A shaft coupling 55 mm across turns at 83 rpm inside a bracket that is open above and in front, and people reach in beside it when the machine's lid is up. The openings need a cover that comes off with a screwdriver: the bracket's legs end at y 472 in front and at z 365 on top, reach down to z 265, and span x 100 to 229, while a steel box tube with a 2 mm wall continues the top level from y 589 to 629. An ear rises from the outer leg at x 225 and a hand lever, its top at z 374, sweeps up to x 95 and forward to y 482, so the cover stays between them; inside it is damp, and 40 are needed a year. On half of the brackets the ear carries a screw, whose head reaches in to x 219 at y 509, from z 402 to 410.

Two sides are open, so one sheet with a single fold closes both. It is 1.5 mm aluminium 5052, laser cut and bent. It carries no load, and left bare it won't rust.

The guard is 124 wide, from x 100 to 224. That clears the ear by 1 mm and the lever by 5. The front leaf hangs from z 365 to 265 and passes the bracket's edges with 1.5 mm, so it drops on without catching there. Where the ear carries its screw, the head overhangs the guard by 5 mm: lift the guard 30 mm, move it 6 mm toward the lever, then lift it out. Lifted so far, its top leaf passes 21 mm above the lever, and its front leaf 11 mm in front of it. It goes back the same way.

The top leaf lies on the bracket's inner leg and runs back to y 619, over the box tube. Two 4.5 mm holes, 80 apart, take 4.2 mm tapping screws into the tube's wall. Both are driven from above, where the open lid gives room for a screwdriver, and no nuts are needed.

CAD program (CadQuery, mm):

```python
"""Coupling guard. Closes the bracket (TOWER) above and in front; x = 0 is the guard's middle, the brief's x 162, while y and z are the brief's"""

import cadquery as cq

COVER_T = 1.5
CLEAR = {3: 3.4, 4: 4.5, 5: 5.5, 6: 6.6, 8: 9, 10: 11, 12: 13.5}  # clearance holes, ISO 273 medium
DRIVE = (525, 315)
TOWER_H = 100
TOWER_FRONT = 472
TOWER_BACK = 589
DRIVE_BEAM_D = 40
GUARD_W = 124
GUARD_SCREWS = 80
GUARD_SCREW_Y = TOWER_BACK + DRIVE_BEAM_D / 2

top, low, front = DRIVE[1] + TOWER_H / 2, DRIVE[1] - TOWER_H / 2, TOWER_FRONT - COVER_T
back = GUARD_SCREW_Y + 10

guard = (
    cq.Workplane("YZ")
    .workplane(offset=-GUARD_W / 2)
    .polyline(
        [
            (front, low),
            (front, top),
            (back, top),
            (back, top + COVER_T),
            (front - COVER_T, top + COVER_T),
            (front - COVER_T, low),
        ]
    )
    .close()
    .extrude(GUARD_W)
)

# the bend, inside and outside
guard = guard.edges(cq.selectors.NearestToPointSelector((0, front, top))).fillet(COVER_T)
guard = guard.edges(cq.selectors.NearestToPointSelector((0, front - COVER_T, top + COVER_T))).fillet(2 * COVER_T)

screw_holes = (
    cq.Workplane("XY", origin=(0, GUARD_SCREW_Y, top))
    .rarray(GUARD_SCREWS, 1, 2, 1)
    .circle(CLEAR[4] / 2)
    .extrude(COVER_T)
)

result = guard.cut(screw_holes)
```
